Each of the two round doors of a vacuum lock is pressed shut, and drawn off its seal, by a screw spindle at its centre. We need the piece that ties the spindle to the door and lets it turn.

Datum is the door's flat outer face. The spindle's head is 26 mm across and 5 high, on a loose bearing disc 2 mm thick; its shank is 16 mm. The door is 12 mm aluminium. Threads in it may be 7.5 mm deep but must not break through, since there is vacuum behind.

The spindle's nut has a collar 32 mm across, 16 mm above the datum with the door shut. The spindle needs at least 3 mm of travel back before your part meets that collar, which is then the end stop. Hard turning can put 5 kN on the head or the stop. We make 600 a year.

The part is a low round cap over the spindle's head, turned from 303 bar. Its pocket is 26.6 mm across and 7.2 deep; head and disc together are 7, so the spindle turns with 0.2 mm of end play. The shank leaves through a 16.6 mm hole.

Height decides the travel. At 12 mm the cap stands 4 mm short of the collar, which gives the 3 mm asked for and a little more. That leaves a lip of 4.8 mm over the head. With 5 kN on it, it bends with roughly 40 MPa.

Four M5 screws on a 44 mm circle hold the cap. Their heads are sunk 6 mm, below the top face, and the sinks begin 17 mm from the axis. The collar, 16 mm in radius, therefore lands on plain metal. The outside is 60 mm, which leaves 3 mm round the sinks. The screws reach 6 mm into the door, short of the depth allowed.

The part in CadQuery (millimetres):

```python
"""Door cap."""

import cadquery as cq

CAP_PCD = 44
CAP_H = 12
CAP_SCREW_SEAT = (10, 6)
CAP_D = 60
CLEAR = {4: 4.5, 5: 5.5, 6: 6.6, 8: 9}  # ISO 273 medium

seat_d, seat_z = CAP_SCREW_SEAT

part = (
    cq.Workplane("XY")
    .circle(CAP_D / 2)
    .extrude(CAP_H)
    .faces(">Z")
    .edges()
    .fillet(2)
    .faces("<Z")
    .workplane(origin=(0, 0, 0))
    .cboreHole(2 * 8.3, 2 * 13.3, 7.2)
    .faces(">Z")
    .workplane(origin=(0, 0, CAP_H))
    .polarArray(CAP_PCD / 2, 45, 360, 4)
    .cboreHole(CLEAR[5], seat_d, CAP_H - seat_z)
)

result = part
```
